This is the lower half of a control module that rests in a drawer; a lid with buttons and lamps closes it. It holds two enclosed power supplies, 150 W and 25 W, which must be cooled without a fan.

Requirements, from the centre of the base:
- Lid: 298 wide, its underside 112 above the base. Front and rear lips are 282 apart inside and reach down to z 95.5, with holes for 2.9 mm tapping screws at x ±119, z 102.
- Supplies, 30 tall, stand on press-in standoffs 8 high (7.1 mm holes) at (−119.5, 4.5), (19.5, 115.5), (−109.5, −118) and (−30.5, −22).
- Earth: an M4 clinch stud (4 mm hole) at (45, −120) on bare metal.
- Drawer walls: inner faces at y −158.3, up to z 114, and at y 146.3, up to z 69.
- Powder coat in the shop runs up to 0.12 mm a face.
- Quantity: 200 a year.

An open tray of 1 mm DC01 is enough, since the base rests on a drawer floor, the lid ties the front and rear walls together and the side walls carry nothing. It is laser-cut and folded, the standoffs and earth stud are pressed in, and then it is powder coated, with their threads and the earth point masked. Coated first, the 7.1 mm holes could close to 6.86.

Depth is the fit that matters. The lid's lips are 282 apart, and two coated faces can take 0.24 mm a side, so I make the case 281.2 deep: 0.4 a side. The lid drops on freely and the screws draw the tall walls out to it. Width is less critical, and 292 leaves 3 mm a side. The walls are 110 high, 2 below the lid's sheet.

Pilot holes of 2.2 mm take the tapping screws. Nine slots, 4 × 44, in both front and rear walls let air pass over the supplies, whose tops are at z 38. They end at z 77, below the lid's lips, so the lid doesn't cover them. The drawer's front wall leaves 15.8 past the lid's lip, which over the slots' width of 100 is 1580 mm², as much as the slots have.

The drawer's rear wall does choke the rear slots as drawn. It faces 36 of their 44 mm, or 1300 mm², and the gap in front of it is 5.7 × 100, or 570 mm². With the 290 mm² above the wall, air has 860 of 1580 mm². The slots must go up by 16, to z 49–93, still below the lid's lips: 860 mm² then stand above the wall, and air has 1430 mm². Whether that cools the supplies is still to be tested, at full load in the shut drawer, against their rated air temperature.

CAD program (CadQuery, mm):

```python
"""Button case."""

import cadquery as cq

SIDES = (-1, 1)
COAT_PLAY = 0.4
MODULE_W = 298
MODULE_D = 285
CASE_H = 112
CASE_T = 1
FACE_T = 1.5
CASE_D = MODULE_D - 2 * (FACE_T + COAT_PLAY)  # the face drops over it freely; its tall, loose-cornered walls spring out to the screws
CASE_SCREW_IN, CASE_SCREW_Z, TAPPING_PILOT = 30, 102, 2.2
STANDOFF_HOLE = 7.1
EARTH_AT = (45, -120)
STUD_HOLE = 4
SUPPLY_24_SIZE, SUPPLY_12_SIZE = (159, 97, 30), (99, 82, 30)
EAR = 7  # from a unit's side to its fixing holes
UNITS = [((-50, 60), SUPPLY_24_SIZE), ((-70, -70), SUPPLY_12_SIZE)]  # middle, size


def folded(plane, w, h, t, span):
    """Feature: a sheet channel bent at an inner radius of one thickness, centred on plane."""
    return (
        cq.Workplane(plane)
        .moveTo(-w / 2, h)
        .vLineTo(2 * t)
        .tangentArcPoint((-w / 2 + 2 * t, 0), relative=False)
        .hLineTo(w / 2 - 2 * t)
        .tangentArcPoint((w / 2, 2 * t), relative=False)
        .vLineTo(h)
        .hLineTo(w / 2 - t)
        .vLineTo(2 * t)
        .tangentArcPoint((w / 2 - 2 * t, t), relative=False)
        .hLineTo(-w / 2 + 2 * t)
        .tangentArcPoint((-w / 2 + t, 2 * t), relative=False)
        .close()
        .extrude(span / 2, both=True)
    )


def pan(w, d, t, end_h, side_h):
    """Feature: a tray on z = 0 with relieved corners; its long sides lap the ends."""
    relief = 3 * t
    sides = (
        cq.Workplane("XY", origin=(0, 0, relief))
        .pushPoints([(0, s * (d - t) / 2) for s in SIDES])
        .rect(w, t)
        .extrude(side_h - relief)
    )
    ends = (
        cq.Workplane("XY", origin=(0, 0, relief + t))
        .pushPoints([(s * (w - t) / 2, 0) for s in SIDES])
        .rect(t, d - 2 * t - 0.5)
        .extrude(end_h - relief - t)
    )
    return (
        folded("XZ", w, end_h, t, d - 2 * relief)
        .union(folded("YZ", d, side_h, t, w - 2 * relief))
        .union(sides)
        .union(ends)
    )


def holes(d, points, depth=12):
    """Feature: upright holes that reach depth to each side of z = 0."""
    return cq.Workplane("XY").pushPoints(points).circle(d / 2).extrude(depth, both=True)


def ears(middle, size):
    """The two fixing holes of a unit in a module, on a diagonal."""
    return [(middle[0] + s * (size[0] / 2 - 10), middle[1] + s * (size[1] / 2 + EAR)) for s in SIDES]


case_screws = (
    cq.Workplane("XZ")
    .pushPoints([(s * (MODULE_W / 2 - CASE_SCREW_IN), CASE_SCREW_Z) for s in SIDES])
    .circle(TAPPING_PILOT / 2)
    .extrude(MODULE_D, both=True)
)
vents = (
    cq.Workplane("XZ")
    .pushPoints([(12 * k, 55) for k in range(-4, 5)])
    .rect(4, 44)
    .extrude(MODULE_D, both=True)
)

result = (
    pan(MODULE_W - 6, CASE_D, CASE_T, CASE_H - 2, CASE_H - 2)
    .cut(holes(STANDOFF_HOLE, [p for middle, size in UNITS for p in ears(middle, size)]))
    .cut(holes(STUD_HOLE, [EARTH_AT]))
    .cut(case_screws)
    .cut(vents)
)
```
